This is the shell of a robot-arm joint, a barrel with one side branch; heights run along the barrel toward its cap, from where the two axes cross. It holds a Ø110 reducer, clamped over its 3.5 mm front plate against the seat at −23.5 by twelve M4 screws on Ø102, a Ø85 stator from −11 to 23, a bearing plate seated at 35 with a Ø82 pilot and seven M3 screws on Ø102.6 (45° steps, none toward the branch), a cap whose 15° rim crosses the axis at 45.5, and a Ø113.6 cover ring that slides 6 mm into its mouth at −63.5. On the branch, 65 mm out, the next link's Ø110 pilot sits 5 mm deep on fourteen M4 screws on Ø99, at 22.5° steps without the two places in line with the barrel; a 4.6 mm notch through the branch's rim, on the cap's side, takes the head of the pilot's radial M2.5 position screw; wires pass from the middle of this face to behind the stator, hard stops bring 280 N m, the air is dusty and damp, and 12,000 are needed a year.

The shell must line up reducer, motor and bearing, pass 280 N m into the branch and leave a way for wires. At 12,000 a year I die-cast it in A380 with three slides, and bore the seats afterwards.

The barrel is Ø120. Inside it an integral sleeve, just over 4 mm thick at its thinnest, holds the stator, so the space between sleeve and barrel can be cored out. Seven ribs, 5.6 mm wide, cross that space and take the M3 threads. The widest pocket faces the branch, and the wire window opens into it.

The stator is 0.1 mm oversize. Warming the housing by 100 K opens the bore by 85 × 0.000021 × 100 = 0.18 mm, so it drops in against the ledge at 23.

The side face is cored between 2 mm ribs, with 7 mm bosses round the M4 threads. At 4 kN a screw and friction of 0.15, the joint holds 14 × 4,000 × 0.15 × 0.0495 = 416 N m. Cored pockets have 1° of draft.

The part in build123d (millimetres):

```python
"""Large housing."""

import math
from dataclasses import dataclass
from types import SimpleNamespace
from build123d import *

SHOULDER_OFFSET = 140.5
WRIST_OFFSET = 102.5
LEAD_IN, DRAFT = 0.4, 1
PITCH = {2: 0.4, 2.5: 0.45, 3: 0.5, 4: 0.7, 5: 0.8, 6: 1, 8: 1}  # M8 has the fine pitch here
CORD_DEPTH = 0.75
RECESS = 5
NOTCH_WIDTH = 4.6
KEYHOLE_PLATE = 6
MOUTH_DEPTH = 6
COVER_RING_PLAY = 0.6
COLLAR_RISE = 0.6
RIB = 2
POST_WIDTH = 5.6
CAP_WALL = 2
PILLAR_HEIGHT = 20
PLATE_NOSE = 4
SEAL_WIDTH = 5
STAR_THICKNESS = 1
CLUTCH_START, CLUTCH_WASHER, LINING, CLUTCH_SPRING = 0.3, 0.8, 0.6, 1.5
STAR_LIFT = CLUTCH_START + CLUTCH_WASHER + LINING
SPRING_LIFT = STAR_LIFT + STAR_THICKNESS + LINING + CLUTCH_WASHER
MOTOR_RING_TOP = 10
RING_HUB = 3
BRAKE_GAP = 0.5
PIN_CROWN = 2.5
PIN_OVERRUN = 0.2
PIN_TOP = STAR_LIFT - BRAKE_GAP
GUIDE_WALL = 1
SOLENOID_D = 15
LARGE = SimpleNamespace(
    name="Large", offset=SHOULDER_OFFSET, r=60, branch_r=58, branch=70, blend=4,
    front=-63.5, crease=(-54, -27, -50), rim=45.5, slant=15, top=81, cap_bead=9, cap_edge=7, facet=None,
    pilot_d=110, pilot_play=0.08, band_seat=113.6, seam_d=118, rib_radii=(14, 36),
    coupling_m=4, coupling_pcd=99, coupling_places=16, coupling_length=14, coupling_boss=7, keyhole_d=8.5, twist=8,
    gear_size=25, ratio=121, gear_d=110, spline_d=85, cup_d=62.5, race_d=90, neck_d=89,
    spline_z=-61, spline_width=10, roller_z=-52, flex_z=-30.5, gear_back=-27, shoulder=-23.5,
    gear_m=4, gear_pcd=102, gear_screws=12, gear_length=35, output_pcd=77, output_screws=16, output_length=30,
    stator_d=85, shrink=0.1, stator_bore=52, stack=(-11, 23), winding=6, lead_r=34, lead_hole=8, lead_notch=12,
    room_r=56.4, sleeve_r=46.5, web=6, seat=35, deck=40, post_r=51.3, wire_notch=18, bus_r=51, bus_d=4.2,
    cap_angles=(45, 135, 225, 315), carrier_angles=(90, 180, 270), standoff=34,
    bearing="6805", shaft_d=25, bearing_d=37, bearing_width=7, ring_split=28.8, seal_d=38,
    magnet_seat=28, tube_d=12, hub_d=36, hub_pcd=28.5, tube_bearing="6701", shaft_bore=18, tube_bearing_width=4,
    groove_d=22.9, journal_groove_d=23.9, clip_d=27.3, clip=1.2, star_r=24.5, clutch_d=32, clutch_force=230, ring_r=20,
    pin_r=25.5, pin_d=10, pin_length=10, pin_bore=7, spoke_seat=(25.2, 7.85, 6.5), grommet_neck=7.5,
    spring_d=6.5, spring_wire=0.4, spring_coils=5, spring_free=14.5,
    board_d=100, notch_r=39, pillar_r=40, pillar_angles=(40, 140, 220, 320), bridge=(31, 180),
    brake_angle=70, lead_angle=114, reader_angles=(250, 290), rotor_angle=250,
    rated=133, peak=207, speed=223)
SMALL = SimpleNamespace(
    name="Small", offset=WRIST_OFFSET, r=38, branch_r=37.5, branch=50, blend=3,
    front=-45.5, crease=(-36, -20, -30), rim=32, slant=13, top=62, cap_bead=4.5, cap_edge=3, facet=(20, 12),
    pilot_d=70, pilot_play=0.07, band_seat=73, seam_d=76.4, rib_radii=(10, 22),
    coupling_m=3, coupling_pcd=61, coupling_places=12, coupling_length=12, coupling_boss=6.5, keyhole_d=6.8, twist=11,
    gear_size=14, ratio=101, gear_d=70, spline_d=50, cup_d=35.8, race_d=55, neck_d=53,
    spline_z=-47, spline_width=6, roller_z=-40, flex_z=-26, gear_back=-23.5, shoulder=-20.5,
    gear_m=3, gear_pcd=64, gear_screws=8, gear_length=25, output_pcd=44, output_screws=8, output_length=20,
    stator_d=50, shrink=0.07, stator_bore=30, stack=(-12, 11), winding=4, lead_r=20.4, lead_hole=4.5, lead_notch=9,
    room_r=35.7, sleeve_r=27.7, web=6, seat=20, deck=24, post_r=31.5, wire_notch=14, bus_r=31.3, bus_d=2.3,
    cap_angles=(60, 180, 300), carrier_angles=(120, 240), standoff=32,
    bearing="6803", shaft_d=17, bearing_d=26, bearing_width=5, ring_split=19.9, seal_d=28,
    magnet_seat=19, tube_d=8, hub_d=28, hub_pcd=21, tube_bearing="MR128", shaft_bore=12, tube_bearing_width=3.5,
    groove_d=15.2, journal_groove_d=16.2, clip_d=18.5, clip=1, star_r=17.5, clutch_d=21, clutch_force=55, ring_r=13,
    pin_r=18.25, pin_d=6.5, pin_length=8, pin_bore=4.2, spoke_seat=(18.1, 5.3, 4.2), grommet_neck=5,
    spring_d=3.9, spring_wire=0.3, spring_coils=8, spring_free=12.5,
    board_d=68, notch_r=29.5, pillar_r=21, pillar_angles=(60, 180, 300), bridge=(8.8, 145),
    brake_angle=90, lead_angle=145, reader_angles=(215, 265), rotor_angle=150,
    rated=13.5, peak=34, speed=237)
for j in (LARGE, SMALL):
    j.face = j.branch - RECESS - j.offset  # the output flange's face
    j.side = Plane((j.branch - RECESS, 0, 0), (0, 0, 1), (1, 0, 0))  # the branch's coupling face
    j.mouth_d, j.cover_bore = j.band_seat + COVER_RING_PLAY, j.gear_d + 0.4
    j.plate_front = j.gear_back - PLATE_NOSE
    j.front_bearing = j.plate_front + SEAL_WIDTH + 2.5
    j.rear_bearing = j.deck - 2.5 - j.bearing_width
    j.end_d, j.ring_seat, j.carrier_pilot, j.register_d = j.shaft_d - 1, j.shaft_d - 2, j.stator_d - 3, j.race_d - 4
    j.wave_front, j.wave_back = j.spline_z + 0.5, j.spline_z + j.spline_width + 4
    j.shaft_start, j.shaft_end = j.wave_front - 2.5 * j.clip, j.deck + MOTOR_RING_TOP + RING_HUB
    j.clips = (j.wave_front - j.clip, j.front_bearing - j.clip, j.deck + SPRING_LIFT + CLUTCH_SPRING + CLUTCH_WASHER)  # wave generator, front bearing, clutch
    j.bore_groove_d = j.bearing_d + 1.5
    j.cords = {"hub": (j.tube_d + 4 - 2 * CORD_DEPTH, j.face + 5), "spline": (math.ceil(j.cup_d) + 1.5, j.spline_z + CORD_DEPTH / 2),
               "flexspline": (j.race_d, j.gear_back - CORD_DEPTH / 2)}  # bore and height of the O-rings round the grease room
    j.solenoid_r, j.board_z = j.ring_r + 1 + SOLENOID_D / 2, j.deck + PILLAR_HEIGHT
    j.guide_d, j.guide_floor = j.pin_d + 2 * GUIDE_WALL, PIN_TOP - j.pin_length - PIN_OVERRUN
    j.spring_length = j.pin_length - PIN_CROWN + PIN_OVERRUN
UP = (Align.CENTER, Align.CENTER, Align.MIN)
FAR = 300


def polar(r, angle):
    return r * math.cos(math.radians(angle)), r * math.sin(math.radians(angle))


def bolt_circle(pcd, count, start=0):
    return [polar(pcd / 2, start + 360 * k / count) for k in range(count)]


def level(z, way=1):
    """A face at height z that looks up, or down."""
    return Plane((0, 0, z), (1, 0, 0), (0, 0, way))


def radial(r, angle, z=0):
    return Rot(0, 0, angle) * Pos(r, 0, z)


def steps(start, *rows, bore=False):
    """The (r, z) outline of turned steps (diameter, end z), with a lead-in on each open edge."""
    points, way = [], -1 if bore else 1
    for k, (d, end) in enumerate(rows):
        lead_in = LEAD_IN if end - start >= 1 else LEAD_IN / 2
        first, last = (min(lead_in, way * (d - rows[n][0]) / 5) if 0 <= n < len(rows) else lead_in for n in (k - 1, k + 1))
        points += [(d / 2 - way * first, start), (d / 2, start + first)] if first > 0 else [(d / 2, start)]
        points += [(d / 2, end - last), (d / 2 - way * last, end)] if last > 0 else [(d / 2, end)]
        start = end
    return points


def turned(outside, inside=None, axis=Axis.Z, plane=Plane.XZ, mode=Mode.ADD):
    """Revolves what lies between two outlines; a third number at a point is the radius of the arc that leads to it."""
    points = outside + (inside or [(0, outside[0][1]), (0, outside[-1][1])])[::-1]
    with BuildSketch(plane) as section:
        with BuildLine():
            for a, b in zip(points, points[1:] + points[:1]):
                RadiusArc(a[:2], b[:2], -b[2]) if len(b) > 2 else Line(a[:2], b)
        make_face()
    revolve(section.sketch, axis, mode=mode)


@dataclass
class Holes:
    """Like holes that go into a face. kind: clear, tapped, tapped through, reamed or reamed through."""
    name: str
    face: Plane
    spots: list
    d: float
    depth: float
    kind: str = "clear"
    counterbore: tuple = None
    countersink: float = None

    @property
    def drill_depth(self):
        return self.depth + (1.6 * PITCH[self.d] if self.kind == "tapped" else 0.6 if self.kind == "reamed" else 0)

    @property
    def drill_d(self):
        return self.d - (PITCH[self.d] if "tapped" in self.kind else 0.2 if "reamed" in self.kind else 0)

    def places(self, lift=0):
        """Where screws sit: on the counterbore's floor, or lift above the face."""
        return [Location(self.face) * Pos(x, y, -self.counterbore[1] if self.counterbore else lift) for x, y in self.spots]

    def threads(self):
        return [{"male": False, "d": self.d, "pitch": PITCH[self.d], "from": self.face.from_local_coords((x, y, 0)),
                 "to": self.face.from_local_coords((x, y, -self.depth))} for x, y in self.spots]


def drilled(*patterns):
    for holes in patterns:
        with Locations(holes.face), Locations(*holes.spots):
            if holes.counterbore:
                CounterBoreHole(holes.d / 2, holes.counterbore[0] / 2, holes.counterbore[1], holes.depth)
            elif holes.countersink:
                CounterSinkHole(holes.d / 2, holes.countersink / 2, holes.depth, 90)
            else:
                Hole(holes.d / 2, holes.depth)
            if holes.drill_depth > holes.depth:
                Hole(holes.drill_d / 2, holes.drill_depth)


def coupling_angles(j):
    """Even steps, with two opposite places left empty; the position screw takes the first."""
    return [360 * k / j.coupling_places for k in range(j.coupling_places) if k % (j.coupling_places // 2)]


def coupling_spots(j):
    return [polar(j.coupling_pcd / 2, angle) for angle in coupling_angles(j)]


def coupling_holes(j, face):
    return Holes("coupling screws", face, coupling_spots(j), j.coupling_m, j.coupling_length - KEYHOLE_PLATE + 1.2, "tapped")


def coupling_recess(j, face):
    """The recess that takes a pilot, and the notch for the position screw's head."""
    r = j.pilot_d / 2
    turned([(r, 0), (r, RECESS - LEAD_IN), (r + LEAD_IN, RECESS)], axis=Axis(face.origin, face.z_dir),
           plane=Plane(face.origin, face.x_dir, -face.y_dir), mode=Mode.SUBTRACT)
    with Locations(face), Locations((r + 2, 0)):
        Box(10, NOTCH_WIDTH, RECESS, align=UP, mode=Mode.SUBTRACT)


def rim_plane(j, lift=0):
    return Plane(Pos(0, 0, j.rim + lift) * Rot(0, -j.slant, 0))


def housing_skin(j, stock=0):
    """Barrel and branch with their blend, the raised collar in front of its curved crease, and the bead at the slanted rim."""
    raised, wide = j.r + COLLAR_RISE, j.r + 2
    with BuildPart() as collar:
        with BuildSketch(Plane.XZ):
            with BuildLine():
                crease = ThreePointArc(*zip((wide, 0, -wide), j.crease))
                Polyline(crease @ 1, (-wide, j.front - 20), (wide, j.front - 20), crease @ 0)
            make_face()
        extrude(amount=wide, both=True)
        Cylinder(raised, FAR, rotation=(0, 0, 180), mode=Mode.INTERSECT)
        fillet(collar.edges().filter_by(GeomType.BSPLINE), 3)
    with BuildPart() as bead:
        Cylinder(raised, FAR, rotation=(0, 0, 180))
        split(bisect_by=rim_plane(j, -3), keep=Keep.TOP)
        fillet(bead.edges().filter_by(GeomType.ELLIPSE), 1.2)
    with BuildPart() as skin:
        Cylinder(j.r, FAR - 20, rotation=(0, 0, 180))
        with BuildSketch(Plane((0, 0, 0), j.side.x_dir, j.side.z_dir)):
            Circle(j.branch_r)
        extrude(amount=j.branch + stock)
        fillet(skin.edges().filter_by(GeomType.BSPLINE), j.blend)
        add(collar.part)
        add(bead.part)
        split(bisect_by=rim_plane(j), keep=Keep.BOTTOM)
        split(bisect_by=level(j.front - stock), keep=Keep.TOP)
        if j is LARGE:  # the rim dips below the carrier's seat, which stands on inside the cap
            with BuildSketch(level(j.stack[1])):
                Circle(j.r - CAP_WALL)
            extrude(amount=j.seat + 0.5 - j.stack[1], taper=DRAFT)
    return skin.part


def rear_room(j, stock=0):
    """The room behind the carrier's seat, and the pockets between the stator sleeve and the barrel."""
    with BuildSketch(level(j.seat + stock, -1)) as mouths:
        with Locations(Rot(0, 0, 180)):
            Circle(j.room_r - 0.3)
            Circle(j.sleeve_r, mode=Mode.SUBTRACT)
        with Locations(*[radial(j.post_r, a) for a in j.cap_angles + j.carrier_angles]):
            Rectangle(20, POST_WIDTH, mode=Mode.SUBTRACT)
        fillet(mouths.vertices(), 2.5)
    pockets = []
    for mouth in mouths.sketch.faces():
        with BuildPart() as pocket:
            extrude(mouth, j.seat + stock - j.shoulder - j.web, dir=(0, 0, -1))
            draft(pocket.faces().filter_by(Plane.XY, reverse=True), level(j.seat + stock, -1), DRAFT)
            fillet(pocket.edges().group_by(Axis.Z)[0], 1)
        pockets.append(pocket.part)
    with BuildPart() as room:
        with BuildSketch(level(j.seat + stock)):
            Circle(j.room_r)
        extrude(amount=j.top - j.seat, taper=-DRAFT)
        add(pockets)
    return room.part


def rib_pockets(j, stock=0):
    """Two rings of cored pockets in the side face; they end on the barrel's wall."""
    step, (hub, ring) = 360 / j.coupling_places, j.rib_radii
    with BuildSketch(j.side.offset(stock)) as inner:
        Circle(ring)
        Circle(hub + RIB, mode=Mode.SUBTRACT)
        with PolarLocations(ring / 2, j.coupling_places, step / 2):
            Rectangle(ring + RIB, RIB, mode=Mode.SUBTRACT)
        Polygon((0, 0), polar(2 * ring, -1.5 * step), polar(2 * ring, 1.5 * step), align=None, mode=Mode.SUBTRACT)
        fillet(inner.vertices(), 1.2)
    with BuildSketch(j.side.offset(stock)) as outer:
        Circle(j.pilot_d / 2 - 1.5)
        Circle(ring + RIB, mode=Mode.SUBTRACT)
        with PolarLocations(j.coupling_pcd / 2, j.coupling_places):
            Rectangle(ring, RIB, mode=Mode.SUBTRACT)
            SlotCenterPoint((5, 0), (0, 0), j.coupling_boss, mode=Mode.SUBTRACT)
        fillet([v for v in outer.vertices() if not ring + RIB + 0.1 < math.hypot(v.X, v.Y) < j.pilot_d / 2 - 1.6], 1.2)
    with BuildPart() as pockets:
        extrude(inner.sketch.faces() + outer.sketch.faces(), 0.6 * j.branch + stock, dir=(-1, 0, 0), taper=DRAFT)
        Cylinder(j.room_r + 2.5, FAR, rotation=(0, 0, 180), mode=Mode.SUBTRACT)
    return pockets.part


def wire_window(j, stock=0):
    """From the middle of the side face into the pocket beside the stator."""
    half, (hub, ring) = 540 / j.coupling_places, j.rib_radii
    with BuildPart() as window:
        with BuildSketch(j.side.offset(stock)) as mouth:
            with Locations((RIB, 0)):
                Polygon((0, 0), polar(2 * ring, -half), polar(2 * ring, half), align=None)
            Circle(ring, mode=Mode.INTERSECT)
            Circle(hub)
            fillet([v for v in mouth.vertices() if abs(v.Y) > 1], 2)
        extrude(amount=j.side.origin.X + stock - j.sleeve_r - 2, dir=(-1, 0, 0), taper=1.5)
    return window.part


def housing_holes(j):
    return (Holes("reducer screws", level(j.shoulder, -1), bolt_circle(j.gear_pcd, j.gear_screws), j.gear_m, j.roller_z + j.gear_length - j.shoulder + 1.2, "tapped"),
            Holes("carrier screws and standoffs", level(j.seat), [polar(j.post_r, a) for a in sorted(j.cap_angles + j.carrier_angles)], 3, 7, "tapped"),
            coupling_holes(j, j.side))


j = LARGE

skin, rooms = housing_skin(j), [rear_room(j), rib_pockets(j), wire_window(j)]
with BuildPart() as part:
    add(skin)
    turned(steps(j.front, (j.mouth_d, j.front + MOUTH_DEPTH), (j.gear_d, j.shoulder), (j.stator_d, j.stack[1]), (j.carrier_pilot, j.seat + 1), bore=True), mode=Mode.SUBTRACT)
    for room in rooms:
        add(room, mode=Mode.SUBTRACT)
    coupling_recess(j, j.side)
    drilled(*housing_holes(j))

result = part.part
```
